The robot's sweeping roller is driven at its right end. I need the case for its gears, open outward; a separate cover closes it at z 11.2.

Datum: roller axis and the motor's mounting face; x ahead, y up, z outward.
- Axes: idler (6.2, 16.9), first gear (3.4, 32.3), both on 2 mm pins; motor (14.1, 42.9).
- Gears across: 24.8 idler, 24.7 first, 13.6 on the roller axis. The first gear starts at z 3, the other two at 6.7.
- Motor: can 27.7 on the −z side, boss 10, two 2.5 mm screws 16 apart on a line at 135° to x.
- Roller shaft: 8 mm, in a bush 11 across and 6 long, from z 0.5. The roller's end turns at z −0.7.
- Chassis floor: top at y −3.5, open for the case at x ±11. Screws of 2.9 come up through it at x ±14.5, z 7.4, and reach 6.5 above its top.
- Roller guard, under the opening: inside at y −10.5.
- Deck at y 61.5.

The roller takes 0.05 N m, 0.2 at a stall. Hair and dust outside, silicone grease inside. 60,000 a year.

The case is a tub drawn round the four axes: radius 10 at the roller, about 15 at the others, walls and floor 2 thick. It reaches y 58, under the deck, and its closed shape keeps hair from the gears.

The loads are small. At 0.05 N m the last gear, with a pitch radius of 6, pushes with 8 N, and 33 N at a stall. ABS carries that, costs little and bears silicone grease.

The roller's bush is pressed into a seat 14 across, which leaves 1.5 of wall round it. Its bore grips near the floor and is drafted from there. The pins' bosses end at 2.8 and 6.5, so each gear runs just above its own.

Two feet stand on the chassis at x ±14.5, 9.5 high, to give the screws from below enough thread. Their holes lie across the mould's pull and need a slide. They are 7 deep, with a 0.5 chamfer round the end; the screws need 6.5. At 8.3 deep, the one at x 14.5 would break through the tub's wall by 0.3 into the gears' room, where the slide's pin would also strike the core. At 7 a square end would leave 0.5 of wall there, and the chamfered one leaves 0.8. Three small bosses take the cover's screws.

CAD program (FreeCAD, mm):

```python
"""Roller gear case."""

import math
import FreeCAD as App
import Part
from FreeCAD import Vector

THIN = 2
DRAFT = 0.75
PILOT = 2.3
SMALL_BOSS = 4.8
SMALL_PILOT = 1.7
INNER_R = THIN / 2
SMALL_R = 0.6
SIDES = (1, -1)  # the motor's two screws
FLOOR_Z = 12
FLOOR_T = 3
FLOOR_TOP = FLOOR_Z + FLOOR_T
PINION, FIRST_WHEEL, FIRST_PINION = (0.5, 12, 0.3), (0.5, 48, -0.3), (0.6, 12, 0.3)
IDLER = (0.6, 40, -0.3)
ROLLER_GEAR = (0.6, 20, 0.3)
PIN_D = 2
ROLLER_CASE_H = 11.2


def centres(a, b):
    return a[0] * (a[1] + b[1]) / 2


def polar(r, angle, x=0, y=0):
    return x + r * math.cos(math.radians(angle)), y + r * math.sin(math.radians(angle))


FIRST_X = centres(PINION, FIRST_WHEEL)
SHAFT_D = 8
ROLLER_Z = 18.5
TRAIN = (70, 100, 45)  # headings from the roller to the idler, the first gear and the motor
IDLER_AT = polar(centres(ROLLER_GEAR, IDLER), TRAIN[0])
ROLLER_FIRST_AT = polar(centres(IDLER, FIRST_PINION), TRAIN[1], *IDLER_AT)
ROLLER_MOTOR_AT = polar(FIRST_X, TRAIN[2], *ROLLER_FIRST_AT)
ROLLER_OUTLINE = [(0, 0, 10), (*IDLER_AT, 15.4), (*ROLLER_MOTOR_AT, 15), (*ROLLER_FIRST_AT, 15.4)]
ROLLER_CASE_SCREWS, ROLLER_FEET, FOOT_Z = ((-12, 18), (-6, 47), (26, 29)), (-14.5, 14.5), 7.4


def normal(a, b):
    """The heading of the outward normal where the belt runs from circle a to circle b."""
    ratio = round((a[2] - b[2]) / math.dist(a[:2], b[:2]), 9)
    return math.degrees(math.atan2(b[1] - a[1], b[0] - a[0]) - math.acos(ratio))


def belt(circles, inset=0, z=0):
    """The outline round circles (x, y, r) that are listed anticlockwise; it bends inward round a negative r."""
    ring = [(x, y, r - inset) for x, y, r in circles]
    normals = [normal(a, b) for a, b in zip(ring, ring[1:] + ring[:1])]
    arcs = []
    for (x, y, r), a, b in zip(ring, normals[-1:] + normals, normals):
        sweep = (b - a + 180) % 360 - 180
        arcs.append([Vector(*polar(r, a + sweep * t, x, y), z) for t in (0, 0.5, 1)])
    edges = []
    for arc, following in zip(arcs, arcs[1:] + arcs[:1]):
        edges.append(Part.Arc(*arc).toShape())
        if arc[2].distanceToPoint(following[0]) > 1e-6:
            edges.append(Part.LineSegment(arc[2], following[0]).toShape())
    return Part.Wire(edges)


def notch(a, b, x, y, r, radius):
    """The circles that lead the belt from a to b round a boss, with its corners rounded."""
    heading = normal(a, b)
    nx, ny = polar(1, heading)
    deep = (x - a[0]) * nx + (y - a[1]) * ny - (a[2] - radius)
    along = math.sqrt((r + radius) ** 2 - deep ** 2)
    foot_x, foot_y = x - deep * nx, y - deep * ny
    return [(*polar(-along, heading + 90, foot_x, foot_y), radius), (x, y, -r), (*polar(along, heading + 90, foot_x, foot_y), radius)]


def rounded(circles, z0, z1, radius):
    """A belt's body that narrows by the draft on its way from z0 to z1, with its edges at z1 rounded."""
    inset = abs(z1 - z0) * math.tan(math.radians(DRAFT))
    solid = Part.makeLoft([belt(circles, 0, z0), belt(circles, inset, z1)], True, True)
    return solid.makeFillet(radius, [e for e in solid.Edges if abs(e.CenterOfMass.z - z1) < 0.01])


def rect(x0, x1, y0, y1, z):
    return Part.makePolygon([Vector(x0, y0, z), Vector(x1, y0, z), Vector(x1, y1, z), Vector(x0, y1, z), Vector(x0, y0, z)])


def pin(x, y, z0, z1, d):
    return Part.makeCylinder(d / 2, z1 - z0, Vector(x, y, z0))


def post(x, y, root, tip, d):
    """A drafted round post, d across at its tip."""
    high = abs(tip - root)
    wide = d / 2 + high * math.tan(math.radians(DRAFT))
    if tip > root:
        return Part.makeCone(wide, d / 2, high, Vector(x, y, root))
    return Part.makeCone(d / 2, wide, high, Vector(x, y, tip))


def turned(*points):
    """A section (r, z) revolved about the z axis."""
    section = Part.makePolygon([Vector(r, 0, z) for r, z in (*points, points[0])])
    return Part.Face(section).revolve(Vector(0, 0, 0), Vector(0, 0, 1), 360)


def bush_seat(floor, mouth, d):
    """A bore that grips at its floor and is drafted from there to its mouth."""
    land = floor + min(2.8, (mouth - floor) / 4)
    return turned((0, floor), (d / 2, floor), (d / 2, land), (d / 2 + (mouth - land) / 90, mouth), (0, mouth))


def lead_in(x, y, z, d, size=0.4):
    """The chamfer at the mouth of a hole that opens toward +z."""
    return Part.makeCone(d / 2 - 0.1, d / 2 + size, size + 0.1, Vector(x, y, z - size - 0.1))


ROLLER_PINS = ((*ROLLER_FIRST_AT, 2.8), (*IDLER_AT, 6.5))

# The body with its screw posts and feet
body = rounded(ROLLER_OUTLINE, ROLLER_CASE_H, 0, INNER_R)
added = []
for (x, y), heading in zip(ROLLER_CASE_SCREWS, (0, -45, 180)):  # each post's seam lies inside the body
    added.append(post(x, y, ROLLER_CASE_H, 0, SMALL_BOSS).rotated(Vector(x, y, 0), Vector(0, 0, 1), heading))

foot = FLOOR_TOP - ROLLER_Z
slope = (ROLLER_CASE_H - 4) * math.tan(math.radians(0.5))
for x, s in zip(ROLLER_FEET, (-1, 1)):
    x0, x1 = min(x + s * 3, x - s * 7), max(x + s * 3, x - s * 7)
    added.append(Part.makeLoft([
        rect(x0, x1, foot, foot + 9.5, ROLLER_CASE_H),
        rect(x0 + slope, x1 - slope, foot + slope, foot + 9.5 - slope, 4),
    ], True, True))
case = body.multiFuse(added).removeSplitter()

# The gears' room, which passes round the last screw's post
room = [(x, y, r - THIN) for x, y, r in ROLLER_OUTLINE]
room[2:2] = notch(room[1], room[2], *ROLLER_CASE_SCREWS[2], (SMALL_BOSS - 0.1) / 2, 1.3 * INNER_R)
case = case.cut(rounded(room, ROLLER_CASE_H + 0.1, THIN, INNER_R))

# The pins' bosses, rounded where they meet the floor
case = case.multiFuse([post(x, y, 1, top, 4.8) for x, y, top in ROLLER_PINS]).removeSplitter()
roots = [Vector(x, y, THIN) for x, y, _ in ROLLER_PINS]
case = case.makeFillet(SMALL_R, [e for e in case.Edges if any(e.CenterOfMass.distanceToPoint(p) < 0.01 for p in roots)])

# The roller's bush boss
case = case.multiFuse([post(0, 0, 1, 6, 14), post(0, 0, 0, -0.45, 14)]).removeSplitter()

holes = []
for x, y, top in ROLLER_PINS:
    holes += [pin(x, y, 1, 12, PIN_D - 0.02), lead_in(x, y, top, PIN_D, 0.3)]
deep = 5.2
for x, y in ROLLER_CASE_SCREWS:
    holes.append(post(x, y, ROLLER_CASE_H + 1, ROLLER_CASE_H - deep, SMALL_PILOT - 0.1))
    holes.append(post(x, y, -0.1, ROLLER_CASE_H - deep - 1.4, SMALL_BOSS - 3.1))
holes.append(pin(*ROLLER_MOTOR_AT, -1, 3, 10 + 0.2))
for s in SIDES:
    holes.append(pin(*polar(s * 16 / 2, TRAIN[2] + 90, *ROLLER_MOTOR_AT), -1, 3, 2.8))
holes += [bush_seat(0.5, 7, 10.91), pin(0, 0, -1, 2, SHAFT_D + 0.6), lead_in(0, 0, 6, 11.1)]
foot_hole = turned((0, -foot - 7), (PILOT / 2 - 0.5, -foot - 7), (PILOT / 2, -foot - 6.5), (PILOT / 2, 10), (0, 10))  # the chamfered end keeps clear of the gears' room
for x in ROLLER_FEET:
    holes.append(foot_hole.rotated(Vector(0, 0, 0), Vector(1, 0, 0), 90).translated(Vector(x, 0, FOOT_Z)))
case = case.cut(holes)

result = case
Part.show(result)
```
